After each print a blade spreads fresh ink over the screen without pressing the mesh down on the table. Prints are up to 600 mm wide.

The blade hangs in a holder. Datum: the holder's ledge, on which the blade's top edge bears. The flange behind it goes down 25.4 mm and has eleven M5 threads, 10 mm below the ledge and 55 mm apart, centred. The holder tilts by up to 15 degrees either way about an axis 18 mm above the ledge, and the flange's face is 4.5 mm off the plane through that axis.

With the holder lowered, the mesh is 37 mm below the ledge and the table 40.5 mm. The blade must reach the mesh at any tilt and never the table. It meets ink and solvent all day, and is wiped by hand. 200 a year.

The height is the tight dimension. Upright, anything from 37 to 40.5 mm would do. At 15 degrees the tip rises: (18 + h) cos 15° less about 1 mm for the offset face must still reach 55 mm below the axis. With h = 40 mm that is 56.0 - 1.0 = 55.0 mm, just on the mesh, while the blade still clears the table by 0.3 mm where it hangs lowest, at a tilt of about 4 degrees. A blade 1 mm shorter would miss the mesh when tilted.

At 620 mm it overlaps a 600 mm print by 10 mm at each end. Stainless 304, 3.04 mm thick, needs no coating that ink and wiping would wear off, and it is stiff over the 14.6 mm below the flange.

The blank and its eleven 5.5 mm holes are laser cut. Then a 30 degree bevel is ground along the lower edge, leaving a land of 0.8 mm: thin enough to shear the ink cleanly, too blunt to cut the mesh.

That holds only without a burr. Left sharp from the laser and the grinding, the edges would snag the mesh and cut the hand that wipes the blade. So after grinding all outer edges, those of the land and the ends included, are deburred and rounded to 0.2 mm. The land keeps a flat of about 0.5 mm. At full tilt the rounding takes 0.02 mm off the blade's reach, which leaves 56.02 - 0.96 - 0.02 = 55.04 mm below the axis, still on the mesh. The holes are only deburred, so that the blade lies flat: the flange and the screw heads cover their edges.

CAD program (FreeCAD, mm):

```python
"""Long flood blade, lying flat: y = 0 is the top edge, which bears on the holder's ledge, and the working edge points to -y. The face at z = 0 lies against the flange."""

from math import radians, tan
import FreeCAD as App
import Part
from FreeCAD import Vector

X, Z = Vector(1, 0, 0), Vector(0, 0, 1)
SHEET_3 = 3.04
CLEAR = {3: 3.4, 4: 4.5, 5: 5.5, 6: 6.6, 8: 9, 10: 11, 12: 13.5, 16: 17}
BLADE_L, LONG_BLADE_L = 250, 620  # a pair for small screens, and a pair for the whole print width
BLADE_TOP = -102
BLADE_SCREW_STEP = 55
BLADE_SCREW_Z = -112
BLADE_SCREW_XS = {length: [(i - count // 2) * BLADE_SCREW_STEP for i in range(count)] for length, count in ((BLADE_L, 5), (LONG_BLADE_L, 11))}
FLOOD_H, FLOOD_BEVEL, FLOOD_LAND = 40, 30, 0.8  # it reaches the mesh at any tilt, but not the table
EDGE_ROUND = 0.2  # on all outer edges, which meet the mesh and the hand; the holes are only deburred

length = LONG_BLADE_L
t = SHEET_3
height = FLOOD_H
hole = CLEAR[5]
bevel = FLOOD_BEVEL

corners = [
    (-height, 0),
    (0, 0),
    (0, t),
    ((t - FLOOD_LAND) / tan(radians(bevel)) - height, t),
    (-height, FLOOD_LAND),
]
points = [Vector(-length / 2, y, z) for y, z in corners]
outline = Part.Face(Part.makePolygon(points + points[:1]))
strip = outline.extrude(X * length)
strip = strip.makeFillet(EDGE_ROUND, strip.Edges)

drills = [Part.makeCylinder(hole / 2, t, Vector(x, BLADE_SCREW_Z - BLADE_TOP, 0), Z) for x in BLADE_SCREW_XS[length]]
strip = strip.cut(drills)

result = strip
Part.show(result)
```
